- Turns the crank's rotation into the up and down travel of a trailer's jockey wheel.
- Datum: the lower face of a thrust ball bearing, bore 12 mm, height 9 mm, that carries the upward push.
- Above the bearing: a fixed cap with a 12 mm bore, from 9 to 31 mm, then the crank's hub, bored 12 mm up to 47 mm. A 4 mm cross pin, 39 mm above the datum, drives the hub.
- Below: a nut, 22 mm long, fixed in the sliding leg. Its upper face must be able to travel from 2 to 257 mm below the datum. Its thread can be chosen with this part.
- Load: 1.25 kN. The crank's radius is 100 mm.
- The leg must stay where the hand leaves it, with no brake or catch.
- 300 a year; damp, greased at assembly.

Holding without a catch decides the thread. M16 x 2 climbs only 2 / (π x 14.7) = 0.043, well below the friction of greased steel, so the load can't turn it back. Winding up 1.25 kN takes about 2 N m, or 20 N at the crank. The price is one turn for every 2 mm.

The thread runs from the bearing to 292 mm below it. That covers the nut's lowest place, where it reaches 257 + 22 = 279 mm, and its highest, 2 mm below the bearing. A plain shoulder 20 mm long under the bearing would stop the nut 18 mm short of that, so the thread's own squared end is the shoulder. Rolling it suits such a length and leaves smooth flanks. C45 resists wear better than mild steel.

The bar is threaded before it is turned, so that the thread is full right up to the shoulder. From there an 11.92 mm journal, 46 mm long, is turned to pass bearing, cap and hub. It is cross-drilled 4 mm for the pin.

The model, in FreeCAD:

```python
"""Jockey spindle. z points up; the bearing's lower face, the brief's datum, lies at z = 16."""

import FreeCAD as App
import Part
from FreeCAD import Vector

JOCKEY_TOP = 37
SPINDLE_D = 16
THRUST_BEARING = (12, 26, 9)
CAP_PLUG = 12
CRANK_PIN_Z = JOCKEY_TOP + 18
THRUST_Z = JOCKEY_TOP - CAP_PLUG - THRUST_BEARING[2]
SPINDLE_TIP = -276


def stepped(z, *steps, chamfer=0):
    """A shaft that begins at z; each step is a diameter and the z where it ends. The last rim is chamfered."""
    points = [Vector(0, 0, z)]
    for d, end in steps:
        points += [Vector(d / 2, 0, z), Vector(d / 2, 0, end)]
        z = end
    if chamfer:
        rim = points.pop()
        points += [rim - Vector(0, 0, chamfer), rim - Vector(chamfer, 0, 0)]
    points += [Vector(0, 0, z), points[0]]
    return Part.Face(Part.makePolygon(points)).revolve(Vector(0, 0, 0), Vector(0, 0, 1), 360)


top = CRANK_PIN_Z + 7
# The M16 x 2 thread, drawn plain, runs right up to the bearing: its squared end is the shoulder
spindle = stepped(SPINDLE_TIP, (SPINDLE_D, THRUST_Z), (11.92, top), chamfer=1)
pin_hole = Part.makeCylinder(4 / 2, 60, Vector(0, -30, CRANK_PIN_Z), Vector(0, 1, 0))

result = spindle.cut(pin_hole)
Part.show(result)
```
